- 100,000 a year. It closes a quadcopter's underside and carries cell, camera and video board.
- Datum: ground under the rotor centre; x aft, z up; mm.
- Frame floor above: underside z 15.1, falling 0.135 per mm ahead of x -11.9. Skirt inside face: 1 within the line (-29.2, ±3.9) to (-13.9, ±21). Ribs: across at x -10.4, down to z 12.8; lengthwise at y ±12, and in pairs 4.8 apart toward (-17.3, ±17.3), down to z 12.
- Frame bosses for 1.4 screws: (8.6, ±13.6), ending at z 9.6; (-12.6, ±9.4), ending at z 11.8 on the video board.
- Video board: underside z 11, x -25.4 to -10, 24 wide, 1.2 holes at (-21.9, ±5.8). Makes 0.4 W.
- Camera: 2.8 x 6 x 6, front x -22.3, axis z 7.3; barrel 4.4 across, 3.5 forward. Foam presses it down.
- Cell: 26 x 20 x 7, underside z 7.6, front x -7.55; enters from aft, removable by hand. Foam ahead of it, 1.5 thick and squeezed to 1.05, pushes it aft.
- Stay above z 2.

One ABS moulding with 0.9 mm walls does all three jobs. The cell's bay is a trough open at the top, which the frame's floor closes, so only the lens hole needs a slide.

The bay is 20.5 mm wide, 0.5 mm over the cell. A tongue 14 mm long and 9 mm wide is cut free in its floor, with a 1 mm lip that snaps up behind the cell. Pressing it down strains the root by about 1.5 x 0.9 x 1 / 12² = 0.9 %, which ABS stands. A window in the floor lets a thumb push the cell out.

Two 1 mm pegs locate the video board, and the front screws clamp it on pads. Seven slots below it let air in.

Six ribs with lead-ins centre the camera on the 2.4 mm lens hole, with 0.05 mm of play. Its housing reaches down to z 3.4, which makes it the cover's lowest point and the first to touch on rough ground.

The model, in FreeCAD:

```python
"""Belly cover."""

import math
import FreeCAD as App
import Part
from FreeCAD import Vector

DRAFT = math.tan(math.radians(1))
SIDES = (1, -1)
MOTOR_PITCH = 65
MOTOR_RADIUS = MOTOR_PITCH / math.sqrt(2)
ROTORS = {  # bearing of the arm, hand of the propeller, angle of its blades
    "front left": (225, "A", 133), "rear left": (315, "B", 47), "rear right": (45, "A", 141), "front right": (135, "B", 49)}
PLAN = [(-29.2, 3.9), (-13.9, 21), (8.8, 22.3), (20.7, 12.3)]
PLAN_Z = 16
RIM_Z, RIM_RAKE, RIM_KNEE = 17.5, 0.135, 8.8
BAND = 1
BAND_FOOT = [(-31, 10.4), (-14, 12.4), (6.2, 15), (6.3, 14.4), (8.8, 13.9), (13.5, 11.6), (17.7, 11.6), (19.5, 15.1), (23, 15.1)]
MOUTH_CHAMFER = 0.4  # leads the cell into its bay
FLOOR_TOP, FLOOR = 15.9, 0.8
LEAD_WINDOW = (3.6, 3.2)  # passes a motor plug
FLOOR_RIB, ARM_RIB, FLOOR_RIB_Z = 0.9, 1.5, 12  # under the floor: they carry each arm past its window to a screw boss
ARM_RIB_L, CROSS_RIB_X = 14, -10.4
WALL = 0.9
CELL_Z = 7.6
BELLY_PARTING = 9.6  # underside of the pan that holds the video board
BAY_Z, BAY_HALF, BAY_X = CELL_Z - WALL, 10.25, (-8.6, 20.5)  # 0.5 over the cell both ways
EAR_T, RIB_PLAY = 1.1, 0.2
PAN_INSET, PAN_HALF = 1.2, 13.3
BAY_WINDOW_X, BAY_WINDOW = -1.5, (10, 13, 2)  # a thumb pushes the cell out here
TONGUE, TONGUE_SLOT, LIP_H, LIP_X = (14, 9), 1.2, 1, 18.5
VIDEO_PEGS = [(-21.9, 5.8 * s) for s in SIDES]
VIDEO_PEG_D = 1
REST_D = 2
CRADLE_RIB, CRADLE_TOP, CRADLE_PLAY, CRADLE_LEAD_IN = 0.9, 8.8, 0.05, 0.4  # six ribs centre the camera on the lens hole
AIR_SLOT_W = 1.4
AIR_SLOTS = [(-12.8, 0, 5), *((x, y * s, length) for x, y, length in ((-12.8, 2.4, 5), (-17.6, 6.3, 5.6), (-16.8, 8.9, 3.8)) for s in SIDES)]  # x, y, length
CHIN_HALF, CHIN_BLEND, SNOUT_CHAMFER = 5.2, 1.2, 0.5
CHIN = [(-23.6, 3.4), (-19, 3.4), (-15.5, 4.4), (-8.6, 4.5)]
SNOUT_X, SNOUT_R, SNOUT_Z = -27.3, 4.5, 8.4
LENS_Z, LENS_HOLE = 7.3, 2.4
CLEAR_D = 1.6
BOSS_D = 3
FRONT_BOSSES = [(-12.6, 9.4 * s) for s in SIDES]
REAR_BOSSES = [(8.6, 13.6 * s) for s in SIDES]
BOARD_T = 0.8
VIDEO_Z = 11
CAMERA = (2.6, 6, 6)
FLEX_T = 0.2
CAMERA_FRONT = CHIN[0][0] + WALL + 0.4
CAMERA_BACK = CAMERA_FRONT + CAMERA[0] + FLEX_T


def rim(x):
    """Height of the seam between frame and canopy."""
    return RIM_Z + RIM_RAKE * min(x, RIM_KNEE)


def both_sides(half):
    """A whole outline from its half at +y."""
    return [*half, *((a, -b) for a, b in reversed(half))]


def polygon(points):
    """A closed wire through points."""
    points = [Vector(p) for p in points]
    return Part.makePolygon(points + points[:1])


def place(shape, x, y, angle=0):
    """A copy, turned about the z axis and then moved."""
    return shape.transformed(App.Placement(Vector(x, y, 0), App.Rotation(Vector(0, 0, 1), angle)).toMatrix())


def across(profile, half_width=40):
    """An (x, z) profile, extruded to both sides."""
    face = Part.Face(polygon([(x, -half_width, z) for x, z in profile]))
    return face.extrude(Vector(0, 2 * half_width, 0))


def under(line, half_width=40):
    """All that lies below an (x, z) line."""
    return across([(line[0][0], -20), (line[-1][0], -20), *reversed(line)], half_width)


def ruled(near, far):
    """A solid between two polygons with parallel sides."""
    faces = [Part.Face(polygon(near)), Part.Face(polygon(far))]
    for k in range(len(near)):
        faces.append(Part.Face(polygon([near[k - 1], near[k], far[k], far[k - 1]])))
    return Part.makeSolid(Part.makeShell(faces))


def block(x0, x1, width, z0, z1, lean=DRAFT, y=0):
    """A block with draft: it has its sizes at z0 and narrows toward z1."""
    def ring(z, d):
        return [(x0 + d, y - width / 2 + d, z), (x1 - d, y - width / 2 + d, z), (x1 - d, y + width / 2 - d, z), (x0 + d, y + width / 2 - d, z)]
    return ruled(ring(z0, 0), ring(z1, lean * abs(z1 - z0)))


def slot(x, y, z, length, width, height):
    """An upright body with round ends, along x; length is overall."""
    r = width / 2
    c = length / 2 - r
    a, b = Vector(x - c, y - r, z), Vector(x + c, y - r, z)
    d, e = Vector(x + c, y + r, z), Vector(x - c, y + r, z)
    wire = Part.Wire([
        Part.LineSegment(a, b).toShape(),
        Part.Arc(b, Vector(x + c + r, y, z), d).toShape(),
        Part.LineSegment(d, e).toShape(),
        Part.Arc(e, Vector(x - c - r, y, z), a).toShape()])
    return Part.Face(wire).extrude(Vector(0, 0, height))


def turned(*rings):
    """A round body through rings (z, diameter)."""
    parts = []
    for (z0, d0), (z1, d1) in zip(rings, rings[1:]):
        if z1 == z0:
            continue
        if d0 == d1:
            parts.append(Part.makeCylinder(d0 / 2, z1 - z0, Vector(0, 0, z0)))
        else:
            parts.append(Part.makeCone(d0 / 2, d1 / 2, z1 - z0, Vector(0, 0, z0)))
    body = parts[0]
    for part in parts[1:]:
        body = body.fuse(part)
    return body


def drafted(half, *steps):
    """A body on a symmetric outline, which at each (z, inset) is set in by so much."""
    corners = [Vector(x, y, 0) for x, y in both_sides(half)]
    ways = [(b - a).normalize() for a, b in zip(corners, corners[1:] + corners[:1])]
    inward = [Vector(w.y, -w.x, 0) for w in ways]
    mitres = [(inward[k - 1] + n) * (1 / (1 + inward[k - 1].dot(n))) for k, n in enumerate(inward)]
    return ruled(*([p + m * inset + Vector(0, 0, z) for p, m in zip(corners, mitres)] for z, inset in steps))


def hull(inset=0, z0=0, z1=35, lean=DRAFT):
    """The body's outline, set in and leaning inward toward the top."""
    return drafted(PLAN, *((z, inset + lean * (z - PLAN_Z)) for z in (z0, z1)))


def wall_u(bearing):
    """Where an arm's centre line meets the body's outline."""
    (x0, y0), (x1, y1) = PLAN[2:] if math.cos(math.radians(bearing)) > 0 else PLAN[:2]
    return abs(x0 * y1 - x1 * y0) / (abs(x1 - x0) + abs(y1 - y0)) * math.sqrt(2) - MOTOR_RADIUS


def on_wall(shape, bearing):
    """Moves a shape from the origin to an arm's root, +x outward along the arm."""
    reach = MOTOR_RADIUS + wall_u(bearing)
    angle = math.radians(bearing)
    return place(shape, reach * math.cos(angle), reach * math.sin(angle), bearing)


FRONT_ARMS = [row[0] for name, row in ROTORS.items() if name.startswith("front")]


def floor_underside():
    knee = (FLOOR_TOP - RIM_Z) / RIM_RAKE
    return [(-45, rim(-45) - FLOOR), (knee, FLOOR_TOP - FLOOR), (55, FLOOR_TOP - FLOOR)]


def floor_ribs(play=0):
    """Two ribs run on from each front arm to a cross rib."""
    thick, foot = FLOOR_RIB + 2 * play, FLOOR_RIB_Z - play
    offset = (LEAD_WINDOW[1] + ARM_RIB) / 2 + 0.05
    front = [on_wall(block(-ARM_RIB_L, 1, ARM_RIB + 2 * play, FLOOR_TOP, foot, y=s * offset), bearing)
             for bearing in FRONT_ARMS for s in SIDES]
    ribs = block(CROSS_RIB_X - thick / 2, CROSS_RIB_X + thick / 2, 60, FLOOR_TOP, foot)
    ribs = ribs.cut(under([(x, z - play) for x, z in BAND_FOOT]))
    for rib in front:
        ribs = ribs.fuse(rib.common(block(-40, CROSS_RIB_X, 60, 0, 20, 0)))
    inside = hull(BAND / 2).common(under([(x, z + FLOOR / 2) for x, z in floor_underside()]))
    return ribs.common(inside).removeSplitter()


def chin(wall):
    """The camera housing: a half-round snout ahead of a keel that runs back to the cell's bay."""
    top, half = BELLY_PARTING + 2 * wall, CHIN_HALF - wall
    keel = [(CHIN[0][0] + wall, CHIN[0][1] + wall), *((x, z + wall) for x, z in CHIN[1:-1]), (CHIN[-1][0] - wall, CHIN[-1][1] + wall)]
    body = block(keel[0][0], keel[-1][0], 2 * half, top, 2)
    body = body.cut(under([(-30, keel[0][1]), *keel[1:], (0, keel[-1][1])]))
    body = body.makeFillet(CHIN_BLEND - wall, [e for e in body.Edges if abs(e.CenterOfMass.y) > 3 and max(v.Z for v in e.Vertexes) < 6.5])
    radius = SNOUT_R - wall
    x = SNOUT_X + wall
    left, right = Vector(x, -radius, SNOUT_Z), Vector(x, radius, SNOUT_Z)
    top_left, top_right = Vector(x, -radius - 0.05, top), Vector(x, radius + 0.05, top)
    snout = Part.Wire([
        Part.Arc(left, Vector(x, 0, SNOUT_Z - radius), right).toShape(),
        Part.LineSegment(right, top_right).toShape(),
        Part.LineSegment(top_right, top_left).toShape(),
        Part.LineSegment(top_left, left).toShape()])
    body = body.fuse(Part.Face(snout).extrude(Vector(keel[0][0] - x + 0.5, 0, 0))).removeSplitter()
    if not wall:
        body = body.makeChamfer(SNOUT_CHAMFER, [e for e in body.Edges if e.BoundBox.XMax < SNOUT_X + 0.1 and e.CenterOfMass.z < top - 0.1])
    return body


def pan(wall, z0, z1, lean):
    """The shallow pan under the nose."""
    inside = hull(PAN_INSET + wall + lean * (PLAN_Z - z0) - DRAFT * (PLAN_Z - z0), z0, z1, lean)
    return inside.common(block(-40, BAY_X[0] - wall, 2 * (PAN_HALF - wall), z0, z1, lean))


def lens_hole():
    hole = turned((-0.5, LENS_HOLE + 1.2), (0.4, LENS_HOLE), (WALL + 0.2, LENS_HOLE - 0.05))
    return hole.transformed(App.Placement(Vector(SNOUT_X, 0, LENS_Z), App.Rotation(Vector(0, 1, 0), 90)).toMatrix())


def cradle_rib(reach):
    """An upright rib whose face, at x = 0, bears on the camera; it has a lead-in at its top, and runs on to x = reach."""
    foot = CHIN[0][1] + WALL - 0.1
    ramp = under([(-1, CRADLE_TOP - 2 * (CRADLE_LEAD_IN + 1)), (CRADLE_LEAD_IN + 0.5, CRADLE_TOP + 1), (reach + 1, CRADLE_TOP + 1)])
    return block(0, reach, CRADLE_RIB, foot, CRADLE_TOP, DRAFT / 2).common(ramp)


def cradle():
    """Ribs beside, before and behind the camera's housing."""
    side, wall = CAMERA[1] / 2 + CRADLE_PLAY, CHIN_HALF - WALL / 2
    beside = [place(cradle_rib(wall - side), CAMERA_FRONT + CAMERA[0] / 2, s * side, 90 * s) for s in SIDES]
    before = [place(cradle_rib(WALL + 0.2), CAMERA_FRONT - CRADLE_PLAY, s * side, 180) for s in SIDES]
    behind = [place(cradle_rib(2 * WALL), CAMERA_BACK + CRADLE_PLAY, s * (side - 1)) for s in SIDES]
    return beside + before + behind


def make_belly_cover():
    """Camera housing, pan for the video board and bay for the cell, in one moulding."""
    top, half, floor = FLOOR_TOP - FLOOR, BAY_HALF + WALL + 0.1, BAY_Z + WALL
    belly = pan(0, BELLY_PARTING, top, DRAFT).common(under(floor_underside()))
    belly = belly.fuse(chin(0))
    for end in (top, BAY_Z):
        belly = belly.fuse(block(BAY_X[0] - WALL - 0.1, BAY_X[1], 2 * half, BELLY_PARTING, end, DRAFT / 2))
    # Ears for the rear screws
    ear_w = BOSS_D + 0.4
    ears = slot(0, 0, BELLY_PARTING - EAR_T, 2 * REAR_BOSSES[0][1] + ear_w, ear_w, EAR_T)
    belly = belly.fuse(place(ears, REAR_BOSSES[0][0], 0, 90)).removeSplitter()
    belly = belly.cut(pan(WALL + 0.1, BELLY_PARTING + WALL, top + 1, -DRAFT / 2))
    belly = belly.cut(chin(WALL))
    belly = belly.cut(floor_ribs(RIB_PLAY))  # notches for the frame's front ribs
    belly = belly.cut(block(BAY_X[0], BAY_X[1] + 1, 2 * BAY_HALF, floor, top + 1, -DRAFT / 2))
    # lead-ins at the sides of the bay's mouth
    height = top + 1 - floor
    spread = height * math.tan(math.radians(0.5)) * math.sqrt(2)
    for s in SIDES:
        x, y = BAY_X[1], s * BAY_HALF
        rings = [polygon([(x + r, y, z), (x, y + r, z), (x - r, y, z), (x, y - r, z)])
                 for z, r in ((floor, MOUTH_CHAMFER), (top + 1, MOUTH_CHAMFER + spread))]
        belly = belly.cut(Part.makeLoft(rings, True))
    belly = belly.removeSplitter()
    # A springy tongue in the bay's floor; its lip snaps up behind the cell
    length, width = TONGUE
    for s in SIDES:
        belly = belly.cut(slot(BAY_X[1], s * (width + TONGUE_SLOT) / 2, BAY_Z - 1, 2 * length, TONGUE_SLOT, WALL + 1.1))
    window_l, window_w, window_r = BAY_WINDOW
    window = Part.makeBox(window_l, window_w, WALL + 1.1, Vector(BAY_WINDOW_X - window_l / 2, -window_w / 2, BAY_Z - 1))
    window = window.makeFillet(window_r, [e for e in window.Edges if e.BoundBox.ZLength > 1])
    belly = belly.cut(window)
    lip = [(LIP_X, floor - 0.2), (BAY_X[1] - 0.05, floor - 0.2), (BAY_X[1] - 0.05, floor), (LIP_X + 0.3, floor + LIP_H), (LIP_X, floor + LIP_H)]
    belly = belly.fuse(across(lip, width / 2 - 0.1))
    # Air slots under the video board; the warm air leaves by the floor's windows and the canopy's eyes and tail
    for x, y, length in AIR_SLOTS:
        belly = belly.cut(slot(x, y, 0, length, AIR_SLOT_W, VIDEO_Z))
    # Pads and pegs for the video board, and the camera's cradle
    for x, y in FRONT_BOSSES:
        belly = belly.fuse(place(turned((BELLY_PARTING + WALL - 0.1, BOSS_D + 0.2), (VIDEO_Z, BOSS_D)), x, y))
    for x, y in VIDEO_PEGS:
        peg = turned((BELLY_PARTING + WALL - 0.1, REST_D + 0.1), (VIDEO_Z, REST_D), (VIDEO_Z, VIDEO_PEG_D),
                     (VIDEO_Z + BOARD_T + 0.1, VIDEO_PEG_D), (VIDEO_Z + BOARD_T + 0.5, VIDEO_PEG_D - 0.5))
        belly = belly.fuse(place(peg, x, y))
    for rib in cradle():
        belly = belly.fuse(rib)
    for x, y in FRONT_BOSSES + REAR_BOSSES:
        belly = belly.cut(Part.makeCylinder(CLEAR_D / 2, VIDEO_Z - floor, Vector(x, y, floor)))
    belly = belly.cut(lens_hole())
    return belly.removeSplitter()


result = make_belly_cover()
Part.show(result)
```
